Six countersunk screws hold the forearm of a robot arm, and their heads should be hidden and kept clean. They lie in a groove round the forearm: 69 mm in diameter at its floor, 33.5 mm wide, between bodies of 72 mm. The heads are flush with the floor, 16.5 mm from one edge.

Design the cover for this groove. It goes on by hand over the forearm's free end, before the wrist is fitted; the greatest girth on its way is that of the 72 mm body. It has to stay put while the forearm rolls and swings at up to 225°/s, and come off again undamaged when the screws need attention. People touch and wipe this area, and splashes occur. It should be black. Quantity: 400 a year.

A closed elastic ring needs no fastener and has no joint to lift, so I mould it in black silicone.

The bore is 68 mm. On the 69 mm floor it stays stretched by 1.5%, which holds it in place, and the groove's sides keep it from creeping. On its way over the 72 mm body it stretches by 6%, easy by hand and harmless to silicone.

It is 33.5 mm wide and fills the groove from side to side. The wall is 1.7 mm in a groove 1.5 mm deep, so the fitted band stands about 0.2 mm proud. Its outer edges are broken by 0.3 mm, so that a wiping cloth does not catch on that step.

The plain rectangular section comes out of a simple mould with a core; the ring is stretched off it.

The model, in build123d:

```python
"""Band."""

import math
from build123d import *

BAND_FROM = 59.5
BAND_TO = 93
BAND_MOULDED = (68, 71.4)


def chamfered(corners):
    """The points of a half section (radius, z); a third number at a corner breaks it by so much."""
    points = []
    for before, (r, z, *size), after in zip(corners[-1:] + corners[:-1], corners, corners[1:] + corners[:1]):
        ways = [(p[0] - r, p[1] - z) for p in (before, after)]
        points += [(r + a * size[0] / math.hypot(a, b), z + b * size[0] / math.hypot(a, b)) for a, b in ways] if size else [(r, z)]
    return points


def half_section(corners):
    with BuildSketch(Plane.XZ) as sketch:
        with BuildLine():
            Polyline(chamfered(corners), close=True)
        make_face()
    return sketch.sketch


def rubber_section(bore, outside, width):
    return [(bore / 2, 0), (outside / 2, 0, 0.3), (outside / 2, width, 0.3), (bore / 2, width)]


def band_section():
    return rubber_section(*BAND_MOULDED, BAND_TO - BAND_FROM)


with BuildPart() as part:
    revolve(half_section(band_section()), Axis.Z)

result = part.part
```
